Keep grease in a ball bearing and water out of it, at a shaft speed of 1,000 rpm.

The seal is carried by a fixed steel plate, 0.5 mm thick, with a 54.5 mm hole; its back is 7.7 from the ball plane and, when the seal is made, its face is flat out to 67.8 mm diameter. Its rim then still stands upright on the outer side, 68.8 mm across inside and 2.2 high from the plate's back; it is curled over later, in the bearing. It must close onto a ground steel land of 50.5 mm that turns inside. The cage reaches 7.0 on the inner side. On the outer side a disc spins with its back at 10.0, and thrust can shift the land and disc by 0.2.

A grease gun can deliver far more pressure than the plate will stand, so surplus grease has to escape past the seal below 1 bar. It sees lithium grease, dust and hose water, from -20 to 80 °C. Make 200,000 a year, two in each bearing.

Nitrile resists the grease and covers -20 to 80 °C. I mould it straight onto the plate, which is first cleaned and coated with a bonding agent because nitrile doesn't hold reliably on bare steel, so the bond needs no separate fastening: the rubber covers the edge of the hole and 1 mm of depth on the face, out to 65 mm.

The lip is 50.1 mm free, so it stretches 0.2 mm in radius over the land and follows it. It is short and tapered, and it points outward. Pressure from inside therefore lifts it and lets surplus grease go, while water from outside presses it down. I estimate that it opens at about 0.6 bar, to be tested with the plate in place.

The rubber's face ends at 9.2 mm, 0.8 below the spinning disc, so 0.2 mm of end float can't bring them together. The mould parts at the plate's back and beyond the sealing edge, which keeps flash off the line that seals.

The model, in build123d:

```python
"""Lip seal. Nitrile bonded to the seal plate, drawn free. The lip points outward; wide open at 1 bar it still clears the spinning disc by 0.4."""

from build123d import *

LAND_D = 50.5
SEAL_Z = 7.7
PLATE_ID, PLATE_SHEET = 54.5, 0.5
RUBBER_OD, RUBBER_THICKNESS = 65, 1
LIP_ROOT_D, LIP_RISE, LIP_NECK, LIP_TIP = 52.6, 1, 0.9, 0.3
SEAL_SQUEEZE = 0.2  # the lip presses with 11 N, stands 0.8 clear of the spinning disc, and lifts at 0.6 bar
LIP_R = LAND_D / 2 - SEAL_SQUEEZE

root, edge, top = LIP_ROOT_D / 2, PLATE_ID / 2, PLATE_SHEET + RUBBER_THICKNESS
with BuildPart() as seal:
    with BuildSketch(Plane.XZ):
        with Locations((0, SEAL_Z)):
            Polygon((LIP_R, LIP_RISE), (root, 0), (edge, 0), (edge, PLATE_SHEET), (RUBBER_OD / 2, PLATE_SHEET), (RUBBER_OD / 2, top),
                    (edge + RUBBER_THICKNESS, top), (root + 0.2, LIP_NECK), (LIP_R + LIP_TIP, LIP_RISE + LIP_TIP), align=None)
    revolve()

result = seal.part
```
